Each foam control surface of a model plane is moved by a small plastic lever under it, or beside it on the rudder. The lever is held by screws from above, and their heads would sink into the foam. Design what goes under the heads.

- Lever base: 16 x 16 mm, with four screws on a 10 mm square.
- Screws: 2.2 mm thread-forming, heads 4.2 mm across, biting into the lever's base.
- Foam holes: 2.4 mm.
- Load: a jammed surface lets the servo push with 22 N, 16.6 mm below the base's top face.
- It lies in the airflow on a thin surface, so it should be flat, light and without sharp corners.
- Sun and damp grass.
- Six per plane: 6,000 a year.

The push of 22 N at 16.6 mm makes 365 N mm. Across the 10 mm screw pitch that is 37 N on one pair of screws, or 18 N each. Under a bare head only 9.3 mm² of foam would carry it, at 2 MPa. A plate as large as the lever's base spreads the pair's pull over half its area, 16 x 8 mm, at about 0.3 MPa.

So the plate is 16 mm square and 1.5 mm thick, with 2.5 mm corner radii. Its four 2.4 mm holes let the screws pass freely, so that they draw the lever up against the foam instead of threading into the plate.

I laser-cut it from UV-stabilised acetal sheet. Acetal takes up little water, but the plain grade turns chalky and brittle in the sun. A flat outline with round holes needs no mould.

The part in CadQuery (millimetres):

```python
"""Backplate."""

import cadquery as cq

SIDES = (1, -1)  # left, right
TAPPING_CLEAR = 2.4
HORN_BASE = (16, 4.6)
HORN_SCREWS = 10
BACKPLATE_T = 1.5
HORN_PATTERN = [(sx * HORN_SCREWS / 2, sy * HORN_SCREWS / 2) for sx in SIDES for sy in SIDES]

result = (
    cq.Workplane("XY")
    .rect(HORN_BASE[0], HORN_BASE[0])
    .extrude(BACKPLATE_T)
    .edges("|Z")
    .fillet(2.5)
    .faces(">Z")
    .workplane(origin=(0, 0, BACKPLATE_T))
    .pushPoints(HORN_PATTERN)
    .hole(TAPPING_CLEAR)
)
```
